A flat lever moves one wing of a 1 g flapping aircraft. The origin is its hinge; X points inboard along the wing spar and Y points up.

- Hinge pin: 0.5 mm, bonded at (0, 0), with a 1.6 mm sleeve glued against the lever's front face
- Spar: 0.4 mm carbon rod, axis at Y = 1.55, bonded to the lever from its outboard end to X = 4.0
- Drive pin: 1.2 mm, sliding between 7.9 and 10.2 mm from the hinge, on a line 14° above X
- Drive force: ±0.28 N across that line, 35 times a second
- Fore and aft of the spar's axis: another lever passes 0.1 mm ahead, and a fixed bearing starts 0.65 mm behind.
- Lightness matters, since the lever reverses at every beat.
- 20 a year

The lever has 0.75 mm of depth between a moving neighbour and a fixed bearing. A 0.5 mm plate leaves 0.2 mm in front and 0.05 mm behind. Phenolic laminate is light and bonds to the carbon pin and spar. The outline is routed.

With that spacing, the spar overlaps the plate by 0.1 mm, so it lies in a rebate of that depth. The rebate's lower flank sets the spar's height and direction while the glue cures.

The drive pin runs in a slot 1.25 mm wide, with 0.05 mm of play. Its end centres lie at 7.6 and 10.5 mm, about 0.3 mm past the pin's travel, so the pin never strikes an end. The flanks are 0.375 mm wide. With the pin at the far end they share the force and bend at about 15 MPa.

A 1.1 mm bar carries the spar, and a 1.5 mm lug drops from it to a 2.0 mm eye at the hinge. Inside corners are rounded for the cutter.

The part in CadQuery (millimetres):

```python
"""Right lever."""

import math
import cadquery as cq

PLATE = 0.5
BLEND = 0.6  # inside corners of the routed plates
EYE_D = 2.0  # the eye at the hinge, and the lever's width round the slot
PLAY = 0.05  # running fits, glued seats and end float
PIN_D = 0.5
PIN_HOLE = PIN_D + PLAY
CENTRE_TAIL_D = 1.2
LEVER_GAP = 0.2
LEVER_L, LEVER_ANGLE = 9.3, 14  # a point on the slot's line, which sets how far inboard the bar runs, and that line's angle to the spar
SLOT_FROM, SLOT_TO, SLOT_W = 7.6, 10.5, CENTRE_TAIL_D + PLAY  # in the right lever, from its hinge: the two levers' arcs part
LEVER_W, LEVER_OUT, LEVER_RISE, LUG_W = 1.1, 0.7, 1.9, 1.5
SPAR_D = 0.4
SPAR_RISE = 1.55
SPAR_IN = 4.0
REBATE_W, REBATE_RUN_OUT, REBATE_DEPTH = 1.0, 0.5, (SPAR_D - LEVER_GAP) / 2


def polar(r, angle):
    return cq.Vector(r * math.cos(math.radians(angle)), r * math.sin(math.radians(angle)))


def heading(v):
    return math.degrees(math.atan2(v.y, v.x))


def bar(a, b, width, thickness=PLATE, z=0):
    """A round-ended bar from a to b, rising from z."""
    a, b = cq.Vector(a), cq.Vector(b)
    middle = (a + b) * 0.5
    return (
        cq.Workplane("XY", origin=(middle.x, middle.y, z))
        .slot2D((b - a).Length + width, width, heading(b - a))
        .extrude(thickness)
    )


def blended(body):
    """The plate with a radius in every inside corner."""
    outline = body.faces("<Z").val().outerWire()
    outline = outline.offset2D(BLEND)[0].offset2D(-BLEND)[0]
    return cq.Workplane("XY").add(outline).toPending().extrude(PLATE)


LEVER_EYE = polar(LEVER_L, LEVER_ANGLE)
SLOT_ENDS = polar(SLOT_FROM, LEVER_ANGLE), polar(SLOT_TO, LEVER_ANGLE)
REBATE_ENDS = [(x, SPAR_RISE - SPAR_D / 2 + REBATE_W / 2) for x in (-LEVER_OUT - LEVER_W, SPAR_IN + REBATE_RUN_OUT)]

lug = cq.Workplane("XY").center(0, SPAR_RISE / 2).rect(LUG_W, SPAR_RISE).extrude(PLATE)
eye = cq.Workplane("XY").circle(EYE_D / 2).extrude(PLATE)
lever = (
    bar((-LEVER_OUT, SPAR_RISE), (LEVER_EYE.x, LEVER_RISE), LEVER_W)
    .union(lug)
    .union(eye)
    .union(bar(*SLOT_ENDS, EYE_D))
)

result = (
    blended(lever)
    .cut(cq.Workplane("XY").circle(PIN_HOLE / 2).extrude(PLATE))
    .cut(bar(*SLOT_ENDS, SLOT_W))
    .cut(bar(*REBATE_ENDS, REBATE_W, REBATE_DEPTH, PLATE - REBATE_DEPTH))
)
```
